Two of these beams cross under a drone's battery tray, one at each pair of legs. Measure x from the beam's middle, depth from the tray's underside, and y inward from the legs' inner face. Screws go up into the tray posts at x = ±69, y = 11.8, through 4.5 mm holes in the tray. Each leg lies flat against the beam and has two M4 bolts, at x = 76, depth 16.2 and x = 99, depth 26.2, mirrored on the other side. Two 10 mm payload rails pass through at x = ±30, depth 16.2, in rubber grommets made for a 14 mm hole in 2 mm sheet. A plate 110 mm wide runs underneath, with its top at depth 28.2. In a hard landing one leg pushes up with 64 N at x = 185. Make 200 a year.

The beam joins a horizontal face to a vertical one, so I bend it once from 1.9 mm 5052-H32 sheet, which suits the grommets and bends without cracking. It is laser-cut and anodised.

- The flange is 20 mm wide and lies under the tray, where the post screws clamp it.
- The web is 26.5 mm deep in the middle, which clears the plate below by 1.7 mm.
- Past x = 64 the web deepens to 34 mm. That leaves 5.5 mm of metal under the lower leg bolt. The beam is 214 mm long.

The landing load bends the beam with 64 N × 116 mm = 7.4 N m at the post. At the grommet hole about 5.3 N m remains, and only 3.3 mm of web is left below the hole. That strip carries 5,300/22.7 = 233 N, or 37 MPa, well below the sheet's yield.

The model, in FreeCAD:

```python
"""Leg beam. The legs lie on y = 0, the tray on z = 0."""

import FreeCAD as App
import Part
from FreeCAD import Vector

M4_CLEAR = 4.5
ARM_Z = 310
CLAMP_H = 10
HUB_T = 1.6
HUB_LOW_Z = ARM_Z - CLAMP_H - HUB_T
POST_L = 46.6
POST_X, POST_Y = 69, 40
TRAY_T = HUB_T
TRAY_TOP_Z = HUB_LOW_Z - POST_L
TRAY_Z = TRAY_TOP_Z - TRAY_T
LEG_Y, LEG_T = 55, 6.35
LEG_BOLTS = [(76, 234), (99, 224)]
THICK = 1.9
BEND_R = 2
BEAM_T = THICK
BEAM_L, BEAM_FLANGE, BEAM_WAIST, BEAM_DEPTH = 214, 20, 26.5, 34
BEAM_WAIST_L, BEAM_KNEE_L, BEAM_CORNER = 128, 170, 4
BEAM_Y = LEG_Y - LEG_T / 2
RAIL_PITCH = 60
RAIL_Z = 234
GROMMET_HOLE = 14


def sheet_bend(plane, thickness, width):
    """A quarter bend about the plane's y axis, from its +x round to its +z, width wide and centred."""
    section = Part.makePlane(thickness, width, Vector(BEND_R, -width / 2, 0))
    bend = section.revolve(Vector(0, 0, 0), Vector(0, -1, 0), 90)
    return bend.transformed(plane.toMatrix())


bend = BEND_R + BEAM_T
half = [(BEAM_L / 2, -bend), (BEAM_L / 2, -BEAM_DEPTH), (BEAM_KNEE_L / 2, -BEAM_DEPTH), (BEAM_WAIST_L / 2, -BEAM_WAIST)]

points = [Vector(-x, 0, z) for x, z in half] + [Vector(x, 0, z) for x, z in half[::-1]]
web = Part.Face(Part.makePolygon(points + points[:1])).extrude(Vector(0, BEAM_T, 0))
corners = [e for e in web.Edges
           if abs(e.CenterOfMass.y - BEAM_T / 2) < 1e-4 and e.CenterOfMass.z < -2 * bend]
web = web.makeFillet(BEAM_CORNER, corners)
holes = [Part.makeCylinder(M4_CLEAR / 2, BEAM_T + 2, Vector(side * x, -1, z - TRAY_Z), Vector(0, 1, 0))
         for x, z in LEG_BOLTS for side in (-1, 1)]
holes += [Part.makeCylinder(GROMMET_HOLE / 2, BEAM_T + 2,
                            Vector(side * RAIL_PITCH / 2, -1, RAIL_Z - TRAY_Z), Vector(0, 1, 0))
          for side in (-1, 1)]
web = web.cut(holes)

corner = sheet_bend(App.Placement(Vector(0, bend, -bend), App.Rotation(Vector(0, 0, 1), -90)), BEAM_T, BEAM_L)

flange = Part.makeBox(BEAM_L, BEAM_FLANGE - bend, BEAM_T, Vector(-BEAM_L / 2, bend, -BEAM_T))
corners = [e for e in flange.Edges
           if abs(e.CenterOfMass.z + BEAM_T / 2) < 1e-4 and e.CenterOfMass.y > BEAM_FLANGE - 1e-4]
flange = flange.makeFillet(BEAM_CORNER, corners)
flange = flange.cut([Part.makeCylinder(M4_CLEAR / 2, BEAM_T + 2, Vector(side * POST_X, BEAM_Y - POST_Y, -BEAM_T - 1))
                     for side in (-1, 1)])

result = web.fuse([corner, flange]).removeSplitter()
Part.show(result)
```
